Couriers change the two batteries of our hexacopter by hand, side by side, from one open side. Two of these frames guide and hold them, 90 mm apart along the packs; that makes 100 a year.

Each pack is 71 mm wide, 55 mm high and 184 mm long, weighs 1.48 kg, and slides along x. Packs may be 2 mm over size and swell by 5% in height with age. Glued sponge strips 7 mm high will press each pack down and toward the middle. A pull ribbon 0.5 mm thick goes round each pack's sides, above the side strips.

The frame stands on a metal deck, whose top is z = 0, with 3.4 mm holes at y = ±81. The hub's underside is at z = 65.5, and screw heads reach down from it to z = 63.8.

If the aircraft is turned over, each frame bears 14.5 N upward. When a parachute opens, the packs press down on each with up to 235 N. Nothing may scratch a pack's soft skin.

A swollen pack can reach (55 + 2) × 1.05 = 59.9 mm, so each window is 60 mm high. That leaves the sponge no room, so a pack at both limits will not slide in. One of nominal size that has swollen leaves about 2 mm, which has to be tried; oversize packs must be replaced sooner. The window's width is 76.5 mm. A new pack, held 0.5 mm off the divider by its ribbon, leaves gaps of 5 mm above and beside it, which squeeze the 7 mm sponge by 2 mm.

The frame is printed in nylon powder: two windows in one piece, with rounded posts and no tool to pay for. The posts are 10 mm deep along the pack and 7 mm wide. A 2 mm divider with round ends leads the packs in, and a 1 mm sill with sloped edges keeps them off the deck. The 235 N goes straight through that sill into the deck. Square edges on the seats of the side sponges, and on the underside of the top bar, could scratch a pack that goes in askew. These edges are rounded to a radius of 1 mm, and so are the two upper outer corners, so that the rounding runs on through them. The seats are 22 mm wide, which leaves the 20 mm wide sponges their whole flat between the rounded edges.

The top bar is 22 mm wide for the same reason, and 2.5 mm thick. Upside down, it sees 7.3 × 76.5 / 4 / 22.4 = 6 MPa. It ends at z = 63.5, just under the hub's screw heads. Tapping screws enter 2.3 mm holes in the feet of the posts from below.

The part in build123d (millimetres):

```python
"""Battery rack. Both packs slide in through two of these; pads press them onto the sill and against the divider."""

from build123d import *

PILOT = 2.3
RACK_WINDOW, RACK_DIVIDER = (76.5, 60), 2
RACK_W = 10
RACK_TOP_W = 22  # the sponge's 20, and a rounded edge on each side
RACK_EDGE = 1  # radius where a pack can rub
RACK_SILL = 1
RACK_BAR = 2.5
RACK_POST = 7
RACK_SIDE = RACK_DIVIDER / 2 + RACK_WINDOW[0]
RACK_SCREW = RACK_SIDE + RACK_POST / 2
CUT, UP = Mode.SUBTRACT, (Align.CENTER, Align.CENTER, Align.MIN)


def boss(places, d, z0, z1, mode=Mode.ADD):
    """A cylinder from z0 to z1 along the z of each place."""
    with Locations(*places):
        with Locations((0, 0, z0)):
            Cylinder(d / 2, z1 - z0, align=UP, mode=mode)


def bore(places, d, z0, z1):
    boss(places, d, z0, z1, CUT)


def half_section(points, plane=Plane.XZ):
    with BuildSketch(plane) as section:
        with BuildLine():
            Polyline(*points, close=True)
        make_face()
    return section.sketch


roof, half = RACK_SILL + RACK_WINDOW[1], RACK_SCREW + RACK_POST / 2
with BuildPart() as rack:
    with BuildSketch():  # posts, and a divider with round ends to lead the packs in
        with Locations((0, -RACK_SCREW), (0, RACK_SCREW)):
            RectangleRounded(RACK_W, RACK_POST, 2)
        with Locations((0, -RACK_SIDE - 0.8), (0, RACK_SIDE + 0.8)):
            Rectangle(RACK_TOP_W, 1.6)  # seats of the side pads
        SlotOverall(RACK_W, RACK_DIVIDER)
    extrude(amount=roof)
    extrude(half_section([(-RACK_W / 2, 0), (RACK_W / 2, 0), (RACK_W / 2 - 1, RACK_SILL), (1 - RACK_W / 2, RACK_SILL)]), RACK_SCREW, both=True)
    with BuildSketch(Plane.XY.offset(roof)):
        RectangleRounded(RACK_TOP_W, 2 * half, 3)
    extrude(amount=RACK_BAR)
    corners = [e for e in rack.edges().filter_by(Axis.X) if abs(abs(e.center().Y) - RACK_SIDE) < 0.01 and abs(e.center().Z - roof) < 0.01]
    fillet(corners, RACK_EDGE)  # lets the rounding run on from the seats to the bar
    mouths = [e for e in rack.edges() if abs(e.center().X) > RACK_TOP_W / 2 - 0.01 and abs(e.center().Y) < RACK_SIDE + 0.01 and e.center().Z < roof + 0.01]
    fillet(mouths, RACK_EDGE)  # spares the skin of a pack that goes in askew
    bore([(0, -RACK_SCREW), (0, RACK_SCREW)], PILOT, 0, 10)

result = rack.part
```
